Design the lower deck of a six-arm sprayer drone's hub; 2,000 a year, in fertiliser spray. Datum: hub centre, x left, y rearward; arms leave at 0°, 60° … 300° from x. Two clamp blocks an arm stand on it, lined up by it, on M4 screws 119 and 167 out, ±24 across. An arm brings 97 N·m, shared with an upper deck 49 mm above. Below hang leg sockets at (±119.2,±66), M4 at (±15,±19.5) from there. M3 screws: pillars at radius 75 midway between arms; stops 109 out, 17.5 clockwise; saddles 95 out, 6 clockwise; manifold ±(13,7.5). M4 clips: (±92,36.5). Grommet holes: 9 at (±42.2,16.9), (±35.7,28.1); 11 at (0,118); slots 30×10 along arms 0°, 180°, 240°, 300°, 141 out. Cover posts 12.2 thick pass at (0,−178), (0,153), (±127,±110). Keep inside the cover's wall, 4 mm within (0,−193), (±65,±177), (±134,±137), (±158,±62), (±186,±36), (±34,167).

The deck is a flat plate that locates everything else, so hole positions matter most. I rout it from 3 mm 6061-T6 sheet and anodise it against the salts.

An arm's 97 N·m over the 49 mm between decks is a pull of 2 kN. Between the clamp screws, less the 10 mm hose slot, 38 × 3 mm carries it at about 17 MPa.

The 24 clamp holes are 4.1 mm for M4, so that the plate itself lines the blocks up. The leg and clip holes have the usual 4.5 mm, and the M3 holes 3.4 mm.

The outline follows the cover 1 mm inside its wall. The six cover posts pass through notches 14.5 mm wide, which leave over 1 mm a side. The notches run out to the edge, because closed holes would leave webs under 3 mm wide.

CAD program (CadQuery, mm):

```python
"""Bottom plate."""

import math
import cadquery as cq

ARM_Z = 505
ARMS = range(6)
ARM_STEP = 60
SPRAY_ARMS = (0, 3, 4, 5)
CLEAR = {3: 3.4, 4: 4.5, 5: 5.5, 6: 6.6}  # ISO 273 clearance holes
SHELL_FACE_X = 186
SHELL_HALF = [(0, -193), (65, -177), (134, -137), (158, -62), (SHELL_FACE_X, -36), (SHELL_FACE_X, 36), (158, 62), (134, 137), (65, 177), (34, 167)]
SHELL_POSTS = [(0, -178), (127, -110), (127, 110), (0, 153), (-127, 110), (-127, -110)]
POST_D = 10.5
PLATE_T = 3
CLAMP_H = 23
CLAMP_XS, CLAMP_SCREW_Y, CLAMP_HOLE = (119, 167), 24, 4.1  # the close holes in the plates line the clamps up
DECK_Z = CLAMP_H + PLATE_T
PLATE_CORNER_R = 5
PLATE_INSET = 5
PILLAR_R = 75
STOP_Y = -17.5
STOP_D = 6
TIE_AT = (105, -6)
TIE_SCREW_X = -10
LEAD_CLIP_X, LEAD_CLIP_D = 92, 12
LEAD_R = 45
LEAD_ANGLES = (30, 150)
LEAD_PITCH = 13
GROMMET = (8, 11, 14)
LEAD_GROMMET = (6.3, 9, 12)
REAR_GROMMET = (0, 118)
PLATE_HOSE_SLOT = (141, 30, 10)
MANIFOLD_SCREWS = [(13, 7.5), (-13, -7.5)]
INNER_X = 112
STOP_X = INNER_X - STOP_D / 2
SKID_X = 270
SKID_Z = 15
LEG_Y = 66
LEG_LEAN = 18
SOCKET_SCREW, SOCKET_SCREW_Y = 15, 19.5


def tan(degrees):
    return math.tan(math.radians(degrees))


def polar(r, degrees, across=0):
    """The point r out and across to the left on a ray."""
    c, s = math.cos(math.radians(degrees)), math.sin(math.radians(degrees))
    return (r * c - across * s, r * s + across * c)


def both_sides(half):
    return half + [(-x, y) for x, y in reversed(half) if x]


def clip_eye(d):
    """The centre of a P-clip's eye: from its screw, and above its foot."""
    return (8 + d / 2, 1.5 + d / 2)


def clamp_screws(xs=CLAMP_XS):
    return [polar(x, k * ARM_STEP, y) for k in ARMS for x in xs for y in (-CLAMP_SCREW_Y, CLAMP_SCREW_Y)]


def between_arms(r):
    return [polar(r, (k + 0.5) * ARM_STEP) for k in range(6)]


def slot(x, length, width, angle):
    """A cutter for a slot along a ray, with its middle x out."""
    return cq.Workplane("XY").moveTo(x, 0).slot2D(length, width).extrude(PLATE_T).rotate((0, 0, 0), (0, 0, 1), angle)


STOPS = [polar(STOP_X, k * ARM_STEP, STOP_Y) for k in ARMS]
TIE_SCREWS = [polar(TIE_AT[0] + TIE_SCREW_X, k * ARM_STEP, TIE_AT[1]) for k in ARMS]
PILLARS = between_arms(PILLAR_R)
LEAD_PADS = [polar(LEAD_R, angle, s * pole * LEAD_PITCH / 2) for angle, s in zip(LEAD_ANGLES, (1, -1)) for pole in (-1, 1)]  # plus and minus of each pack
LEAD_Y = polar(LEAD_R, LEAD_ANGLES[0])[1]
LEAD_CLIP_SCREWS = [(s * LEAD_CLIP_X, LEAD_Y + clip_eye(LEAD_CLIP_D)[0]) for s in (1, -1)]
LEG_TOP_Z = ARM_Z - DECK_Z
LEG_TOP_X = SKID_X - (LEG_TOP_Z - SKID_Z) * tan(LEG_LEAN)
SOCKETS = [(x, y) for x in (LEG_TOP_X, -LEG_TOP_X) for y in (-LEG_Y, LEG_Y)]
SOCKET_HOLES = [(x, y) for x in (-SOCKET_SCREW, SOCKET_SCREW) for y in (-SOCKET_SCREW_Y, SOCKET_SCREW_Y)]
SOCKET_SCREWS = [(sx + x, sy + y) for sx, sy in SOCKETS for x, y in SOCKET_HOLES]

plate = (
    cq.Workplane("XY")
    .polyline(both_sides(SHELL_HALF))
    .close()
    .offset2D(-PLATE_INSET, "intersection")
    .extrude(PLATE_T)
    .edges("|Z")
    .fillet(PLATE_CORNER_R)
)

for x, y in SHELL_POSTS:
    plate = plate.cut(slot(math.hypot(x, y) + 15, 30 + POST_D + 4, POST_D + 4, math.degrees(math.atan2(y, x))))

x, length, width = PLATE_HOSE_SLOT
for k in SPRAY_ARMS:
    plate = plate.cut(slot(x, length, width, k * ARM_STEP))

for places, d in ((clamp_screws(), CLAMP_HOLE), (SOCKET_SCREWS + LEAD_CLIP_SCREWS, CLEAR[4]), (STOPS + TIE_SCREWS + PILLARS + MANIFOLD_SCREWS, CLEAR[3]),
                  (LEAD_PADS, LEAD_GROMMET[1]), ([REAR_GROMMET], GROMMET[1])):
    holes = cq.Workplane("XY").pushPoints(places).circle(d / 2).extrude(PLATE_T)
    plate = plate.cut(holes)

result = plate
```
